Two posts, left and right, join the lowest and middle decks of a drone at the tail, 38.5 mm apart, and must hold firmly before the deck above is built on. From the vertical axis of the M3 screws that enter from below and from above, the decks' straight tail edge is 11.5 mm behind and ends 3 mm outboard, a 2 mm dowel in each deck sits 7 mm behind, and the battery slides past 4 mm inboard, along a 0.25 mm liner. At mid height, flush with the tail edge, the post also takes the 6 mm long M3 stud of a pillar for the battery door, which pulls with about 18 N in a hard landing; yearly need is 300.

Because the lower deck has to stand alone during assembly, a single long screw through everything won't do. I tap each end M3, 9.5 mm deep. One screw fixes the post to the lowest deck at once, and the long tie screw from above finds its own thread later.

The body is a plain 6 x 16 x 38.5 mm block, milled from 6061-T6 bar. Six millimetres of width leave the battery 0.75 mm to slide past its liner, and 1.5 mm of metal beside each M3 thread. A 2 mm dowel bore, 5.5 mm deep, at each end stops the post turning on its screw.

The door pillar's thread enters the rear face at mid height, 7 mm deep for the 6 mm stud. Its drill ends 3.5 mm behind the screw axis, and the end threads stop well above and below it. The block is the same from left and right, so one piece serves both sides.

The model, in build123d:

```python
"""Lower tail post."""

from build123d import *

PITCH = {2: 0.4, 2.5: 0.45, 3: 0.5, 4: 0.7}
CLEAR = {2: 2.2, 2.5: 2.7, 3: 3.2, 4: 4.3}
DOWEL_D = 2
DOWEL_SEAT = 5.5
SIDES = (1, -1)
PLATE = 1.5
DECK = 40
BAY = DECK - PLATE
END_X, END_Y = 45, 92  # corners of nose and tail
SLOT_X = 39
POST_Y = 76
TIE_Y = 80.5
DOWEL_Y = 87.5
POST_THREAD, DOOR_THREAD = 9.5, 7
DOWN = (Align.CENTER, Align.CENTER, Align.MAX)
CUT = Mode.SUBTRACT


def facing(origin, normal):
    return Plane(origin=origin, z_dir=normal).location


def tapped(d, depth):
    """A blind thread under each present location, drilled two pitches deeper."""
    Cylinder(d / 2, depth, align=DOWN, mode=CUT)
    Cylinder((d - PITCH[d]) / 2, depth + 2 * PITCH[d], align=DOWN, mode=CUT)


def post_holes(lower, row):
    """Lower posts are tapped from both ends; the tie screw passes through the upper ones. A dowel beside it keeps each end square."""
    with Locations(*[facing((0, row * (DOWEL_Y - TIE_Y), s * BAY / 2), (0, 0, s)) for s in SIDES]):
        Cylinder(DOWEL_D / 2, DOWEL_SEAT, align=DOWN, mode=CUT)
    if lower:
        with Locations(*[facing((0, 0, s * BAY / 2), (0, 0, s)) for s in SIDES]):
            tapped(3, POST_THREAD)
    else:
        Cylinder(CLEAR[3] / 2, BAY, mode=CUT)


lower = True

with BuildPart() as post:
    with Locations((0, POST_Y - TIE_Y, 0)):
        Box(END_X - SLOT_X, END_Y - POST_Y, BAY, align=(Align.CENTER, Align.MIN, Align.CENTER))
    post_holes(lower, 1)
    with Locations(facing((0, END_Y - TIE_Y, 0), (0, 1, 0))):
        tapped(3, DOOR_THREAD)

result = post.part
```
